The housing of a high-vacuum valve between a microscope chamber and its pump. Heights run up the vertical axis from the mounting plate.

- Plate: 140 mm hole, four M8 threads on a 168 mm circle, at 45° to the duct.
- Below: a welded pump tube, 107.95 mm outside, ending 5 mm above the plate's top. It carries about 20 kg.
- Side: a welded duct, 88.9 mm outside and 84.7 mm bore, axis at 132 mm.
- Inside: a disc 107 mm across with a sealing ring of 96 mm mean diameter. It shuts downward at 79 mm and lifts 80 mm.
- Top: a flat lid, 154 mm across, underside at 192 mm, with six M6 screws on 144 mm, two of them square to the duct, that reach 8 mm below it.
- Closing force up to 1 kN; vacuum inside, air outside.
- 60 a year.

Everything but the duct shares one axis, so the body is turned from 304 hollow bar. Groove, bolt holes and duct opening follow on the mill.

The bore is 110 mm above the seat, 1.5 mm clear round the disc, and 90 mm below it. That leaves a flat land 10 mm wide for the 96 mm ring. A 108 mm socket, 5 mm deep, locates the pump tube for welding.

The barrel is 120 mm outside, so its wall is 5 mm above the seat. Air pressure stresses it by only 0.1 × 57.5 / 5 = 1.2 MPa; the wall is there for welding and stiffness. The 84.7 mm side opening starts 10.6 mm above the seat and leaves the land whole. The duct's outside passes only 3.55 mm under the top flange, too close for a torch, so its seam is welded from inside, where its bore meets the opening.

The foot is 186 × 12 mm. The top flange is 154 × 12 mm. Its M6 holes are 11.5 mm deep and the drill's point adds 1.5 mm, so it breaks through the underside; that lies outside the barrel, in air, and does no harm. A 3.9 × 2.3 mm groove at 131 mm holds a 3 mm cord, squeezed 23%, inside the screw circle.

The model, in CadQuery:

```python
"""Main valve body. z = 0 is the top of the mounting plate; LOAD_TOP (that same face), DUCT_Z, VALVE_SEAT_Z and VALVE_TOP are heights above the floor."""

import cadquery as cq

CLEARANCE = 8.4  # M8
UNDER_TIP = 3.5  # a blind tapped hole is so much deeper than its screw, here M6

# The groove of an FKM face seal: its cord is squeezed 23 to 24% to a metal stop.
GROOVE_WIDTH, GROOVE_DEPTH = 3.9, 2.3

LOAD_TOP = 753
LENS_SEAL = 131
DUCT_Z = 885
DUCT_BORE = 84.7
VALVE_SEAT_Z = 832
VALVE_TOP = 945
VALVE_D = 120
VALVE_LID_D = 154
SPOOL_SOCKET = 5
FOOT_D, FLANGE = 186, 12
FOOT_BOLT_CIRCLE = 168
LID_BOLT_CIRCLE = 144
LID_BOLT_M, LID_BOLT_LENGTH, LID_BOLT_GRIP = 6, 20, 12

top, seat = VALVE_TOP - LOAD_TOP, VALVE_SEAT_Z - LOAD_TOP

# Foot flange, barrel and lid flange
body = (
    cq.Workplane("XY")
    .circle(FOOT_D / 2).extrude(FLANGE)
    .faces(">Z").workplane().circle(VALVE_D / 2).extrude(top - 2 * FLANGE)
    .faces(">Z").workplane().circle(VALVE_LID_D / 2).extrude(FLANGE)
)

# Socket for the pump tube, passage and the wider chamber above the valve seat
passage = (
    cq.Workplane("XY")
    .circle(108 / 2).extrude(SPOOL_SOCKET)
    .faces(">Z").workplane().circle(90 / 2).extrude(seat - SPOOL_SOCKET)
    .faces(">Z").workplane().circle(110 / 2).extrude(top - seat)
)

# Duct opening to the front
duct = (
    cq.Workplane("XZ", origin=(0, 0, DUCT_Z - LOAD_TOP))
    .circle(DUCT_BORE / 2)
    .extrude(VALVE_D)
)

# Face groove for the lid's seal
groove = (
    cq.Workplane("XY", origin=(0, 0, top))
    .circle((LENS_SEAL + GROOVE_WIDTH) / 2)
    .circle((LENS_SEAL - GROOVE_WIDTH) / 2)
    .extrude(-GROOVE_DEPTH)
)

body = body.cut(passage).cut(duct).cut(groove)

# Clearance holes in the foot, tapped holes in the lid flange
result = (
    body
    .copyWorkplane(cq.Workplane("XY", origin=(0, 0, FLANGE)))
    .polarArray(FOOT_BOLT_CIRCLE / 2, 45, 360, 4)
    .hole(CLEARANCE)
    .copyWorkplane(cq.Workplane("XY", origin=(0, 0, top)))
    .polarArray(LID_BOLT_CIRCLE / 2, 0, 360, 6)
    .hole(LID_BOLT_M, LID_BOLT_LENGTH - LID_BOLT_GRIP + UNDER_TIP)
)
```
